Air for a rodless cylinder's far chamber comes along a hollow guide rod, and this end plate turns it into the tube through at least 2.5 mm, with no pipe on its outer side. From the tube axis and the inner face it holds an 18 mm tube plug, 7 deep, sealed on the seat's floor by a 12 × 2 mm O-ring; a solid 10 mm rod, 4 below, 29 to one side, 5 deep and tapped M5; the hollow one opposite, 4.5 deep, with an O-ring round it and an M7 × 0.75 stud reaching 11; an M10 × 1 absorber and stop bolt, 9.5 above, 28 to either side; M4 bed screws 32.5 apart, 5 out; and an M3 rail screw in an edge 42 aside, 3 above, 4 out. The bed lies 18 below and the payload passes 17 above; allow for 7 bar without leaks, 200 N at a stop, dust, −10 to 60 °C and 3,000 a year.

One 3.3 mm drilling from the plate's edge carries the air across. It lies 12 mm from the inner face, so it meets the rod's threaded hole at the stud's tip and passes the bed screw's hole with 3.1 mm of metal between.

The drilling runs 2.5 mm below the axis, between the heights of rod and tube. An 11 mm well behind the tube plug is wide enough for it to break into. The well stops 2.2 mm short of the outer face; 7 bar bends that floor to about 0.75 × 0.7 × 5.5² / 2.2² = 3 MPa. A 3.5 mm steel ball, pressed into a 3.45 mm hole, closes the drilling at the edge.

The hollow rod's seat has a 0.5 mm chamfer at its mouth, so the O-ring goes in uncut.

Extruded 6061-T6 is sawn, milled and anodised. It has no casting pores to leak, and the die gives the sole its relief.

CAD program (CadQuery, mm):

```python
"""Far plate. The origin is on the tube's axis at the inner face; x runs outward, y down to the bed, z toward the solid rod's side."""

import cadquery as cq

rod_d = 10  # hardened, chromed linear shafting, h6 as sold, in H7 seats
rod_y, rod_z = 4, 29
stop_y, stop_z = -9.5, 28
centre, guide_at, air_at = (0, 0), (rod_z, rod_y), (-rod_z, rod_y)  # (z, y), as the inner face is seen
absorber_at, stop_at = (stop_z, stop_y), (-stop_z, stop_y)
lead = 0.5
edge = 0.3
burr = 0.2
M3 = (3, 0.5)
M7F = (7, 0.75)
M10F = (10, 1)
plate_t, plate_w, front_y, sole_y = 16, 84, -16, 18
relief_w, relief_deep = 10, 0.8
mount_x, mount_pitch, mount_d, mount_sink = 5, 32.5, 4.5, (7.5, 4.5)  # for ISO 4762 M4
seat_d, seat_deep = 18, 7
guide_seat, air_seat = 5, 4.5
screw_clear, screw_sink = 5.5, (9.5, 5.5)  # for ISO 4762 M5
rail_hole_x, rail_hole_y = 4, -3  # for ISO 7045 M3
rail_tap, rail_drill = 6, 7
stud_tap, well_d, well_deep = 12.3, 11, 13.8
cross_x = 12
cross_y = 2.5
cross_d, cross_deep, ball_seat = 3.3, 38, (3.45, 3.5)

inner = cq.Workplane("ZY")
outer = cq.Workplane("YZ", origin=(plate_t, 0, 0))
front = cq.Workplane("XZ", origin=(0, front_y, 0))
top_end = cq.Workplane("XY", origin=(0, 0, plate_w / 2))
bottom_end = cq.Workplane("YX", origin=(0, 0, -plate_w / 2))


def core(thread):
    """The tap drill of a thread."""
    return round(thread[0] - thread[1], 2)


def seat(body, points, d, depth, mouth=edge):
    return body.pushPoints(points).cskHole(d, d + 2 * mouth, 90, depth)


def tapped(body, points, thread, depth, drilled):
    body = body.pushPoints(points).hole(thread[0], depth)
    return body.pushPoints(points).hole(core(thread), drilled)


def plate_bar():
    """The extruded bar of both plates, with its relieved sole."""
    relief = (
        cq.Workplane("XY", origin=(plate_t / 2, sole_y, 0))
        .polyline([
            (-relief_w / 2, 0),
            (relief_w / 2, 0),
            (relief_w / 2 - relief_deep, -relief_deep),
            (-relief_w / 2 + relief_deep, -relief_deep),
        ])
        .close()
        .extrude(plate_w / 2, both=True)
    )
    return (
        cq.Workplane("XY", origin=(0, front_y, 0))
        .box(plate_t, sole_y - front_y, plate_w, centered=(False, False, True))
        .edges("|Z")
        .chamfer(lead)
        .cut(relief)
    )


def plate_blank():
    """What both plates share."""
    body = plate_bar().copyWorkplane(inner)
    body = seat(body, [centre], seat_d, seat_deep)
    body = seat(body, [guide_at], rod_d, guide_seat)
    body = body.pushPoints([absorber_at, stop_at]).hole(M10F[0])

    body = (
        body.copyWorkplane(outer)
        .pushPoints([(rod_y, rod_z)])
        .cboreHole(screw_clear, *screw_sink, depth=plate_t)
    )

    mounts = [(mount_x, mount_pitch / 2), (mount_x, -mount_pitch / 2)]
    body = seat(body.copyWorkplane(front), mounts, *mount_sink, burr)
    body = body.pushPoints(mounts).hole(mount_d)

    # both edges are tapped
    body = tapped(body.copyWorkplane(top_end), [(rail_hole_x, rail_hole_y)], M3, rail_tap, rail_drill)
    return tapped(body.copyWorkplane(bottom_end), [(rail_hole_y, rail_hole_x)], M3, rail_tap, rail_drill)


plate = plate_blank().copyWorkplane(inner).pushPoints([centre]).hole(well_d, well_deep)
plate = seat(plate, [air_at], rod_d, air_seat, lead)
plate = tapped(plate, [air_at], M7F, stud_tap, well_deep)

# from the air rod to the far chamber
result = (
    plate.copyWorkplane(bottom_end)
    .pushPoints([(cross_y, cross_x)])
    .hole(cross_d, cross_deep)
    .pushPoints([(cross_y, cross_x)])
    .hole(*ball_seat)
)
```
